- Fits under a rear rotor pod of a folding drone. It encloses the gears, which must stay visible, and forms the hinge of a folding leg.
- All sizes are from the rotor axis at the arm's flat underside, inboard and down.
- Gears: a wheel 15.7 mm across on the axis and a pinion 4.7 across at 9.45 inboard, both up to 1.8 down.
- Screw bores in the arm: 14.8 inboard, 4.9 to each side.
- The pod is 21.0 across at its underside. The propeller guard clips round it, and the cover's rim, 23.0 across, keeps that clip from dropping.
- Leg: its cross pins are 2.0 across and 8.2 over their ends, 21.5 inboard and 1.05 down. Its neck is 5.2 wide.
- When down, it leans 15° outward and meets the ground 4.5 outward of the pins; its outer face is 1.8 from them. It folds up by 105°.
- A sprung pip on each side, 2.0 below the pins, spans 6.3 over both and should click in both positions.
- Landing: 4.4 N upward at the foot.
- 200,000 a year.

Landing loads go through small hinge details, and the gears must show, so this is a clear PC moulding.

Two cheeks stand inboard of the gear cup with a 5.5 mm gap for the leg's neck. Their pin seats are 2.2 mm wide and open toward the arm. The leg drops in before assembly, and the arm then closes the seats, so no separate axle is needed. Each seat is blind, with about 1.25 mm of wall outside it.

The leg leans outward past its pins, so a landing presses it onto a sloping stop. The foot meets the ground 4.5 mm out and the stop's edge lies 3 mm along the leg, which makes 4.4 × 4.5 / 3 = 6.6 N. Two ribs carry this into the cup. Notches 0.4 mm deep in the cheeks take the pips, down and folded.

The cup is 3.3 mm deep with 1.15 mm walls and leaves 0.35 mm under the gears.

CAD program (CadQuery, mm):

```python
"""Rear gear cover."""

import math
import cadquery as cq

SIDES = (1, -1)
LEAN = 0.014  # draft of 0.8 degrees, in mm a mm
PLAY = 0.2  # running clearance of mouldings
SMALL_CLEAR = 1.6
BEAM_HALF, POD_R, POD_FLANGE = 4.6, 10.5, 11.5
EAR = (-14.8, 4.9)
MODULE = 0.4
PINION_TEETH = 9
GEAR_TEETH = 38
BACKLASH = 0.05
MOTOR_X = -(MODULE * (PINION_TEETH + GEAR_TEETH) / 2 + BACKLASH)
COVER_DEPTH, COVER_WALL = 3.3, 1.15
LEG_X, LEG_Z, LEG_PIN, LEG_PIN_END, LEG_NECK, LEG_RAKE = -21.5, -1.05, 2.0, 4.1, 5.2, 15
LEG_BACK, LEG_PLAY, CHEEK_DEPTH = 1.8, 0.15, 3.5  # LEG_BACK: from the pins to the face that bears on the stop
PIP_AT, PIP_BASE, PIP_TOP, PIP_CATCH = 2.0, 1.6, 0.9, 0.4  # a pip on each prong clicks into the cheek, and holds 2.5 N at the foot


def belt(circles, z=0.0, inset=0.0):
    """The wire of a belt laid round circles, at height z."""
    rings = [(cq.Vector(x, y, z), r - inset) for x, y, r in circles]
    pairs = list(zip(rings, rings[1:] + rings[:1]))
    normals = [math.atan2((b - a).y, (b - a).x) - math.acos((r - s) / (b - a).Length) for (a, r), (b, s) in pairs]

    def spot(centre, r, angle):
        return centre + cq.Vector(math.cos(angle), math.sin(angle), 0) * r

    edges = []
    for ((a, r), (b, s)), before, after in zip(pairs, normals[-1:] + normals, normals):
        turn = (after - before) % math.tau - (math.tau if r < 0 else 0)
        edges.append(cq.Edge.makeThreePointArc(spot(a, r, before), spot(a, r, before + turn / 2), spot(a, r, after)))
        edges.append(cq.Edge.makeLine(spot(a, r, after), spot(b, s, after)))
    return cq.Wire.assembleEdges(edges)


def both_flanks(half):
    """An outline from its half at +y."""
    return half + [(x, -y, r) for x, y, r in reversed(half) if y]


def oblong(x0, x1, y0, y1, r):
    return [(x1 - r, y0 + r, r), (x1 - r, y1 - r, r), (x0 + r, y1 - r, r), (x0 + r, y0 + r, r)]


def walls(circles, *levels):
    """Lofts an outline through levels (z, inset)."""
    return cq.Workplane(obj=cq.Solid.makeLoft([belt(circles, z, inset) for z, inset in levels], True))


def drafted(circles, z0, z1):
    """An outline that narrows by the draft from z0 to z1."""
    return walls(circles, (z0, 0), (z1, LEAN * abs(z1 - z0)))


def rib(x0, x1, y0, y1, z0, z1):
    """A block that narrows by the draft from z0 to z1."""
    length, width, less = abs(x1 - x0), abs(y1 - y0), 2 * LEAN * abs(z1 - z0)
    return (
        cq.Workplane("XY", origin=((x0 + x1) / 2, (y0 + y1) / 2, z0))
        .rect(length, width)
        .workplane(offset=z1 - z0)
        .rect(length - less, width - less)
        .loft(ruled=True)
    )


EARS = [(EAR[0], side * EAR[1]) for side in SIDES]
CUP = [(0, 0, POD_R - 0.4), (MOTOR_X, 0, 4.2)]
LEG_SEAT, CHEEK, CHEEK_END = LEG_PIN + PLAY, LEG_NECK / 2 + LEG_PLAY, LEG_X - PIP_AT - 1.2


def leg_bearing(cover):
    """Two cheeks with blind seats for the leg's pins and notches for its pips, and its stop, which ribs tie to the cup."""
    half, front, floor = LEG_PIN_END + LEG_PLAY, LEG_X + 4.2, CHEEK + PIP_CATCH + 0.02
    cover = cover.union(drafted(oblong(CHEEK_END, front, -half - 1.25, half + 1.25, 1.5), 0, -CHEEK_DEPTH))
    for side in SIDES:
        cover = cover.union(rib(front - 1, MOTOR_X - 2.5, side * 1.9, side * 3.2, -COVER_WALL, -COVER_DEPTH))
    cover = cover.cut(rib(CHEEK_END - 1, LEG_X + LEG_BACK + 0.1, -CHEEK - 0.02, CHEEK + 0.02, -CHEEK_DEPTH, 0))
    cover = cover.cut(
        cq.Workplane("XY")
        .box(2, 2 * CHEEK - 0.1, 5)
        .translate((LEG_BACK - 1, 0, -3))
        .rotate((0, 0, 0), (0, 1, 0), -LEG_RAKE)
        .translate((LEG_X, 0, LEG_Z))
    )
    seat = cq.Workplane("XZ", origin=(LEG_X, 0, LEG_Z)).circle(LEG_SEAT / 2).extrude(half, both=True)
    cover = cover.cut(seat)
    entry = cq.Workplane("XY", origin=(LEG_X, 0, LEG_Z)).rect(LEG_SEAT, 2 * half).extrude(-LEG_Z)
    cover = cover.cut(entry)

    slope = (PIP_BASE - PIP_TOP) / 2 / (LEG_PLAY + PIP_CATCH)
    mouth = CHEEK - 0.1
    tip, base = PIP_TOP / 2, PIP_TOP / 2 + slope * (floor - mouth)
    down = LEG_X + PIP_AT * math.sin(math.radians(LEG_RAKE))
    for side in SIDES:
        groove = [(base, side * mouth), (tip, side * floor), (-tip, side * floor), (-base, side * mouth)]
        cover = cover.cut(
            cq.Workplane("XY", origin=(down, 0, LEG_Z)).polyline(groove).close().extrude(-CHEEK_DEPTH)
        )
        step = [(y, LEG_Z - u if u > 0 else 0) for u, y in groove]
        cover = cover.cut(
            cq.Workplane("YZ", origin=(LEG_X, 0, 0)).polyline(step).close().extrude(CHEEK_END - LEG_X)
        )
    return cover


flange = both_flanks([(0, 0, POD_FLANGE), (*EAR, 1.9), (-19, BEAM_HALF + 2.2, -2), (-21.2, BEAM_HALF - 1, 1)])
cover = walls(flange, (-COVER_WALL, 0.02), (0, 0))
cover = cover.union(walls(CUP, (-COVER_WALL, 0), (0.8 - COVER_DEPTH, 0.25), (-COVER_DEPTH, 0.9)))
cover = leg_bearing(cover)
cover = cover.cut(walls(CUP, (0, COVER_WALL), (COVER_WALL - COVER_DEPTH, 1.45)))
cover = cover.cut(cq.Workplane("XY").pushPoints(EARS).circle(SMALL_CLEAR / 2).extrude(-COVER_WALL))

result = cover
```
